- In a bench syringe pump, this block supports the free end of the lead screw and of two guide rods, and stops the carriage at the end of its travel.
- Positions in mm from the block's left face (x), the screw axis (y) and the pan it stands on (z).
- The screw axis is at z 16.5. Its 3.97 mm tip floats in a 4 x 13 x 5 ball bearing at x 0–5 and ends at x 5.5. Thrust is taken at the other end.
- 6 mm rods at y ±11, z 16.5 reach x 6. The block is slid onto them in assembly. Together they press down with about 70 N x 51 mm / 142 mm = 25 N.
- M3 screws come up through the pan at x 3.75, y ±7.5.
- A steel deck plate lies on top at z 35.5, with M2 screws at x 4.5, y ±12.5.
- The cover's wall is at x 8.5.
- The pump must weigh under 1.2 kg. We build 300 a year.

With no thrust from the screw and about 25 N from the rods, this can be a small plain block. It is milled from 6061 aluminium and weighs about 18 g; steel would be nearly three times that.

It is 7.5 mm thick: 5 mm for the bearing and 2.5 mm for the shoulder behind it. That leaves 1 mm to the cover. The shoulder, with its 10 mm bore, touches only the bearing's outer ring and gives room to the screw's tip, which pokes 0.5 mm through.

The rod holes are 6.03 mm and run right through, so the block slides onto the rods and nothing bottoms. On 6 mm of length the rods press with 25 / (2 x 6 x 6) = 0.35 MPa. Bearing seat and rod holes are cut from the same face in one set-up, because their spacing must match the block at the other end.

The width of 31 mm leaves 1.5 mm of metal outside each rod hole. The plate's M2 threads are 7.5 mm deep and end above the bearing.

The model, in OpenSCAD:

```openscad
// End block.

$fn = 96;

RIM_Z = 3;
AXIS_Y = 80;  // the plane of syringe, slot and lead screw
PAN_T = 1.5;
FLOOR_Z = RIM_Z + PAN_T;
SCREW_Z = 21;
BEARING_W = 5;
BEARING_SEAT = 12.99;
BEARING_BACK = 10;
GUIDE_HOLE = 6.03;
GUIDE_Y = [-11, 11];
FOOT_Y = [-7.5, 7.5];
END_X = 219;
END_T = 7.5;
END_Y = [-15.5, 15.5];
END_H = 35.5;
PLATE_SCREWS_AT = [for (y = [-12.5, 12.5]) [223.5, AXIS_Y + y]];
CORE = [[2, 1.6], [3, 2.5], [4, 3.3], [6, 5]];  // tap drills
eps = 0.01;

// A tapped blind hole, with the drilled hole under it.
module tap_hole(size, depth) {
    translate([0, 0, -depth])
        cylinder(d = size, h = depth + eps);
    translate([0, 0, -depth - size / 2])
        cylinder(d = lookup(size, CORE), h = depth + size / 2 + eps);
}

AXIS_H = SCREW_Z - FLOOR_Z;
TAP_DEEP = 7.5;

function on_block(at, x, z) = [at[0] - x, at[1] - AXIS_Y, z];

END_TAPS = [for (at = PLATE_SCREWS_AT) on_block(at, END_X, END_H)];

module bearing_block(thickness, sides, height) {
    difference() {
        translate([0, sides[0], 0])
            cube([thickness, sides[1] - sides[0], height]);

        translate([-eps, 0, AXIS_H]) rotate([0, 90, 0]) {
            cylinder(d = BEARING_SEAT, h = BEARING_W + eps);
            cylinder(d = BEARING_BACK, h = thickness + 2 * eps);
        }

        for (y = GUIDE_Y)
            translate([-eps, y, AXIS_H]) rotate([0, 90, 0])
                cylinder(d = GUIDE_HOLE, h = thickness + 2 * eps);

        for (y = FOOT_Y)
            translate([thickness / 2, y, 0]) rotate([180, 0, 0])
                tap_hole(3, TAP_DEEP);
    }
}

difference() {
    bearing_block(END_T, END_Y, END_H);
    for (at = END_TAPS)
        translate(at) tap_hole(2, TAP_DEEP);
}
```
